On each side of an indoor load cart, one rocker joins a drive wheel to a rear castor; 400 are needed a year. Measure from the wheel's axis, x toward the castor and z up. Gearbox and wheel hub meet on the rocker's two faces, centre in one 50 mm bore and share four M5 screws on a 70 mm circle. The pivot is a 46 mm steel boss at x 180, z 0. The castor hangs from an 8 mm steel seat whose top is at z 33, from x 320 to 410; its swivel axis is at x 365, and the wheel trails 24 mm from it. The rocker turns 2.5° each way, then lands on 3 mm rubber pads, 24 mm long, at x -58 and 280. They lie on a base plate whose top is at z -40, open for x within ±42 and beyond 299. The ceiling is at z 80. Each end carries up to 1.2 kN.

All the interfaces lie along one line, so the arm can be a single flat plate. I cut it by laser from 12 mm S235, which welds to the boss and the castor seat. The 50 mm bore gets stock and is bored after welding, because it centres both gearbox and hub. The four 5.5 mm screw holes are too small for a clean laser cut in 12 mm plate, so they are drilled in the same set-up.

The highest bending stress is where the tail steps onto the seat. There the plate is 24 mm deep, or 12 × 24² / 6 = 1,152 mm³. With the castor trailing outward, 1.2 kN acts 69 mm away: 83 N m, or 72 MPa without counting the seat. From there the tail thins to 10 mm at its tip.

Each foot is cut at 2.5°, so it lies flat on its pad when the arm has rocked right over. Between the wheel and the pivot the belly is at z -31. With the wheel fully dropped, it still clears the base plate by 3 mm, and by 2 mm at the edge of the opening. Ahead of the hub, the opening's other edge, at x -42, is only 1 mm away, so a pad that gives more than that lets steel meet steel. An 84 × 30 mm slot opens the plate behind the pivot.

CAD program (build123d, mm):

```python
"""Swing arm. The wheel's axis is the origin; the tail lies on the castor seat. It is drawn flat: y is the brief's z, and the thickness runs along z."""

from build123d import *

CLEAR = {3: 3.4, 4: 4.5, 5: 5.5, 6: 6.6, 8: 9, 10: 11}  # ISO 273 medium
FRAME_T = 5
GROUND_CLEARANCE = 20
BASE_TOP = GROUND_CLEARANCE + FRAME_T
REAR_CASTOR_X = 365
CASTOR_H = 90
CASTOR_BOLTS = (60, 80)
SEAT, SEAT_T = (90, 104), 8  # over the rear castors
WHEEL_D = 130
AXLE_Z = WHEEL_D / 2
ARM_T = 12
ARM_HUB = 68
ARM_TOP = 122
ARM_TIP = 10
ARM_WINDOW = (258, 74, 84, 30)
ARM_BELLY = 31  # under the axles; it clears the base plate when the wheel drops
ROCK = 2.5  # degrees each way, 8 mm at the wheel; the foot of a 5 % ramp takes 2.0, a 10 mm sill 2.1
STOP_XS, STOP_PAD, PAD_T = (-58, 280), (24, 16), 3  # a foot at each end of the arm lands on a rubber pad
HUB_BAY = (42, 218)
PIVOT_X = 180
BOSS_D = 46
SERVO_PILOT = 50
SERVO_PCD = 70
SIDES = (-1, 1)  # left and right, or nose and tail


def ring_of(count, pcd, start=45):
    return [Rot(0, 0, start + k * 360 / count) * Pos(pcd / 2, 0, 0) for k in range(count)]


def arm_foot(end):
    """The two corners of a foot, which lies flat on its pad when the arm has rocked right over."""
    pad = BASE_TOP + PAD_T - AXLE_Z
    corners = [Vector(STOP_XS[end > 0] - PIVOT_X + side * STOP_PAD[0] / 2, pad).rotate(Axis.Z, end * ROCK) for side in SIDES]
    return [(PIVOT_X + corner.X, corner.Y) for corner in corners]


hub, seat, seat_top = ARM_HUB / 2, REAR_CASTOR_X - SEAT[0] / 2, CASTOR_H + SEAT_T - AXLE_Z
nose, tip, (x, z, length, height) = arm_foot(-1), REAR_CASTOR_X + CASTOR_BOLTS[0] / 2, ARM_WINDOW
with BuildPart() as arm:
    with BuildSketch():
        Polygon(*nose, (-hub, -hub), (hub, -hub), (HUB_BAY[0], -ARM_BELLY), (PIVOT_X + hub, -ARM_BELLY), *arm_foot(1), (seat, CASTOR_H - AXLE_Z), (seat, seat_top),
                (tip, seat_top), (tip, seat_top + ARM_TIP), (seat, ARM_TOP - AXLE_Z), (PIVOT_X, hub + ARM_T / 2), (-hub, hub), (nose[0][0], 0), align=None)
        with Locations((PIVOT_X, 0)):
            Circle(BOSS_D / 2 + 0.1, mode=Mode.SUBTRACT)
        with Locations((x, z - AXLE_Z)):
            SlotOverall(length, height, mode=Mode.SUBTRACT)
    extrude(amount=ARM_T)
    Hole(SERVO_PILOT / 2)  # H7: centres the gearbox and the hub housing
    with Locations(*ring_of(4, SERVO_PCD)):
        Hole(CLEAR[5] / 2)

result = arm.part
```
